Wanted: the bladed wheel of a small axial fan, 20,000 a year. It turns at 18,000 rpm, anticlockwise as seen from the inlet, and drives air toward the outlet. All depths are from the outlet face.

It sits on a bought steel rotor: a cup 17.6 mm in outside diameter and 14.2 inside, from 13.5 to 26 deep. The cup's closed end has a well 10.4 across and 5 deep, with a knurled bush in it, 7.6 across and 2 high. The rotor's shaft runs in ball bearings, which must see no assembly force.

The duct round it is 37.2 mm in bore at the outlet and 37.8 at the inlet, 28 deep. A fixed motor housing, 20.4 across, ends 11.2 deep. The stator inside the cup is 13.6 across.

Rotor and wheel together must balance to 0.04 g mm. Air reaches 70 °C.

Pressing a wheel onto the fitted rotor would load the bearings. Instead it is moulded over the bare rotor in PBT-GF30 V0. The bush's knurl drives it, and a lip 1.5 mm thick closes under the cup's rim so that it cannot slide off.

There are five blades, 72° apart. Each turns through less than 59° over its height and is 8° thick at the root, under 67° in all, so the blades do not overlap along the axis and the mould can open straight. The tip radius of 18.25 mm leaves about 0.5 to 0.6 mm to the duct. A blade of roughly 0.26 g pulls outward with 13 N, under 1 MPa of plain tension over its root. As the blade leans forward, this pull acts 2.2 mm to one side of the root: 29 N mm on a section 13.3 mm high and 1.34 thick along the hub, but only 1.03 square to the leaning blade's faces, or 12 MPa of bending. The sum, about 13 MPa, is little for PBT-GF30 even at 70 °C.

The sprue stands on the axis, so the hub fills evenly; its stub is then drilled off. Ten pockets in the lip and the hollow in the nose take putty, for balancing in two planes.

The part in CadQuery (millimetres):

```python
"""Impeller."""

from math import cos, hypot, radians, sin, tan
import cadquery as cq

DRAFT = 0.6  # degrees
KNURL, KNURL_TEETH = 0.08, 20  # crests stand this far over their seat and roots as far under it
CORNER_R = 0.5
EDGE_R = 0.3
HUB_R, HUB_START, HUB_END, NOSE_R, HUB_HOLE, HOLE_FLOOR = 10.2, 12, 27.5, 1.5, 7.6, 24.5
LIP_R, PUTTY_POCKETS, PUTTY_W, PUTTY_R, GATE_DRILL = 7.4, 10, 2.5, 9.1, 3
BLADES, TIP_R, TIP_CORNER, EDGE_RAKE, BLADE_SWEEP = 5, 18.25, 2, 15, 22
BLADE_TWIST = [(11.5, 0), (16, 11), (20, 23), (24, 39), (28, 59)]  # place along the axis, and the blade's turn there
BLADE_RADII, BLADE_ARCS = (9.5, 19), (8, 5.5)  # root and tip; the thickness there, in degrees
RAMP_TURN, RAMP_LEAN, PAD_END = 57, 0.36, 25.1  # the parting between two blades
BEARING_Z, STATOR_D, STATOR_END, AIR_GAP, SHAFT_D = 2.6, 13.6, 20, 0.3, 3
CUP_D, CUP_START, CUP_END, WELL_D, WELL_FLOOR, BUSH_H = 17.6, 13.5, 26, 10.4, 21, 2
RING_BORE = 2.35
RING_T = 0.5
RING_PLAY = 0.05
SHAFT_TIP = 0.8
SLOPE = tan(radians(DRAFT))


def polar(r, angle):
    return r * cos(radians(angle)), r * sin(radians(angle))


def polygon_at(z, *points):
    return cq.Wire.makePolygon([cq.Vector(x, y, z) for x, y in points], close=True)


def turned(points, corners=None, corner_r=0):
    """A section in XZ, turned about the axis, with the selected corners rounded."""
    section = cq.Sketch().face(polygon_at(0, *points))
    if corners:
        section = section.vertices(corners).fillet(corner_r)
    return cq.Workplane("XZ").placeSketch(section).revolve(360, (0, 0, 0), (0, 1, 0))


def blade_room():
    """The room that the blades sweep: their leading edges rake forward to a round tip."""
    return turned(
        [(0, HUB_START), (TIP_R, HUB_START), (TIP_R, HUB_END), (0, HUB_END - TIP_R * tan(radians(EDGE_RAKE)))],
        ">Y", TIP_CORNER)


def blade_shadow(lead, ramp):
    """The wedge under a blade: from lead degrees within the blade to a steep ramp whose top lies at ramp degrees."""
    (root, tip), top = BLADE_RADII, BLADE_TWIST[-1][0]
    sections = []
    for z, turn in BLADE_TWIST:
        start, end = turn - lead, ramp + RAMP_LEAN * (top - z)
        sections.append(polygon_at(
            z, polar(root, start), polar(tip, start + BLADE_SWEEP), polar(1.5 * tip, (start + end) / 2 + BLADE_SWEEP),
            polar(tip, end + BLADE_SWEEP), polar(root, end)))
    return cq.Workplane(obj=cq.Solid.makeLoft(sections))


def knurled(seat, length):
    points = [polar(seat / 2 + KNURL * (-1) ** k, 180 * k / KNURL_TEETH) for k in range(2 * KNURL_TEETH)]
    return cq.Workplane("XY").polyline(points).close().extrude(length)


def make_motor_rotor():
    """Dished cup with its magnet ring, knurled bush and shaft of the bought motor. The shaft's tip is tapered to lead a retaining ring into the shaft's groove."""
    bush, cup, well, magnet, shaft, groove = knurled(HUB_HOLE, BUSH_H), CUP_D / 2, WELL_D / 2, STATOR_D / 2 + AIR_GAP, SHAFT_D / 2, (RING_BORE - RING_PLAY) / 2
    roof, seat = STATOR_END + AIR_GAP, BEARING_Z - RING_PLAY - RING_T
    rotor = turned(
        [(0, SHAFT_TIP), (groove - 0.1, SHAFT_TIP), (shaft, seat - 0.3), (shaft, seat), (groove, seat), (groove, BEARING_Z), (shaft, BEARING_Z),
         (shaft, roof), (magnet, roof), (magnet, CUP_START), (cup, CUP_START), (cup, CUP_END), (well, CUP_END), (well, WELL_FLOOR), (0, WELL_FLOOR)],
        ">Y", CORNER_R)
    return rotor.union(bush.translate((0, 0, WELL_FLOOR)))


(root, tip), (root_arc, tip_arc) = BLADE_RADII, BLADE_ARCS
hole, lean, rotor = HUB_HOLE / 2, (HUB_END - HUB_START) * SLOPE, make_motor_rotor()
# Under each blade a pad drafts the hub the other way
pad = blade_shadow(2, RAMP_TURN + 0.5).intersect(
    turned([(PUTTY_R, HUB_START), (HUB_R + 0.02, HUB_START), (HUB_R + lean, PAD_END), (PUTTY_R, PAD_END)]))

sections = []
for z, turn in BLADE_TWIST:
    ahead = turn + BLADE_SWEEP
    sections.append(polygon_at(
        z, polar(root, turn - root_arc), polar(tip, ahead - tip_arc), polar(tip, ahead), polar(root, turn)))
blade = cq.Workplane(obj=cq.Solid.makeLoft(sections)).intersect(blade_room())
rims = [e for face in sorted(blade.faces().vals(), key=lambda f: f.Area())[-2:] for e in face.Edges()]
blade = blade.newObject(
    [e for e in rims if e.Center().z > HUB_START + 1 and hypot(e.Center().x, e.Center().y) > HUB_R]
).fillet(EDGE_R)
blade = blade.union(pad)

dimple = GATE_DRILL / 2
impeller = turned(
    [(0, CUP_START), (LIP_R, CUP_START), (LIP_R, HUB_START), (HUB_R, HUB_START), (HUB_R - lean, HUB_END), (hole, HUB_END),
     (hole - lean / 2, HOLE_FLOOR), (dimple, HOLE_FLOOR), (0, HOLE_FLOOR - dimple * tan(radians(31)))],
    ">XY", NOSE_R)
for k in range(BLADES):
    impeller = impeller.union(blade.rotate((0, 0, 0), (0, 0, 1), 360 * k / BLADES))
# It is moulded over the rotor, and a lip closes under the cup's rim
impeller = impeller.cut(rotor).cut(cq.Workplane("XY").circle(LIP_R).extrude(WELL_FLOOR))
# Balanced in two planes, with putty in these pockets and in the nose's hollow
pockets = (
    cq.Workplane("XY", origin=(0, 0, HUB_START))
    .polarArray(PUTTY_R - PUTTY_W / 2, 0, 360, PUTTY_POCKETS)
    .rect(PUTTY_W, PUTTY_W)
    .extrude(CUP_START - HUB_START)
    .edges("|Z")
    .fillet(CORNER_R)
)

result = impeller.cut(pockets)
```
